The rear side panels of a loader's guard are 3 mm sheet steel with a bare, straight top edge about 1,500 long. It is floppy and sharp, at a height where people put their hands. Give it a finish that stiffens it.

Measure from the panel's front corner. The front fold ends at 8. Beyond 1,490 the space belongs to the rear panel's lip. On the left, the side guard in front has its top 3 above this edge and a lip 30 wide, turned outward, and the line should carry on. On the right no guard stands in front: the front fold, 62 wide, holds the top corner alone, 1,187 above its upper screw. The inside of the panel is free along its top.

Allow for a 100 N push at mid-length. Our press brake bends 1,250 at most. The panel is coated afterwards, against coolant. One on each side, 400 a year.

A folded lip would be the usual answer, but the edge is longer than the 1,250 brake. So the lip becomes a separate flat strip, welded along the top edge and coated with the panel.

The strip is 3 thick and 30 wide, which continues the side guard's line in height and width, though that lip turns outward and the strip inward. Lying flat, it is stiff in the direction that the sheet is not. Held only at its ends, it gives 100 x 1,468³ / (48 x 210,000 x 6,750) = 4.6 mm under the push. On the right its front end stands on the fold alone, which gives 50 x 1,187³ / (3 x 210,000 x 59,600) = 2.2 mm; that adds 1.1 at mid-length, so about 5.7 mm in all.

It is 1,468 long and starts at 10, so it clears the front fold and stops at 1,478, short of the rear lip. DC01 matches the panel for welding. It is laser-cut, and the edges round its two faces are broken 0.3 by hand, since hands will rest there. That break leaves the four corners themselves square, and they would be sharp points under the same hands, so they are cut to a radius of 3.

The part in FreeCAD (millimetres):

```python
"""Wing cap. x = 0 is its front end, 10 from the panel's front corner; z = 0 lies on the panel's top edge."""

import FreeCAD as App
import Part
from FreeCAD import Vector

EDGE_BREAK = 0.3
GUARD_T = 3
GUARD_LIP = 30
WING_CAP_LENGTH = 1468


def break_edges(part, t, size):
    """Chamfers a sheet's cut edges on both faces. Size 0 leaves it as the laser cuts it."""
    if not size:
        return part
    edges = [e for e in part.Edges if abs(e.CenterOfMass.z - t / 2) > t / 4]
    return part.makeChamfer(size, edges)


part = Part.makeBox(WING_CAP_LENGTH, GUARD_LIP, GUARD_T, Vector(0, -GUARD_LIP / 2, 0))
corners = [e for e in part.Edges if abs(e.CenterOfMass.z - GUARD_T / 2) < 1e-6]
part = part.makeFillet(3, corners)  # no sharp corners under the hands
part = break_edges(part, GUARD_T, EDGE_BREAK)

result = part
Part.show(result)
```
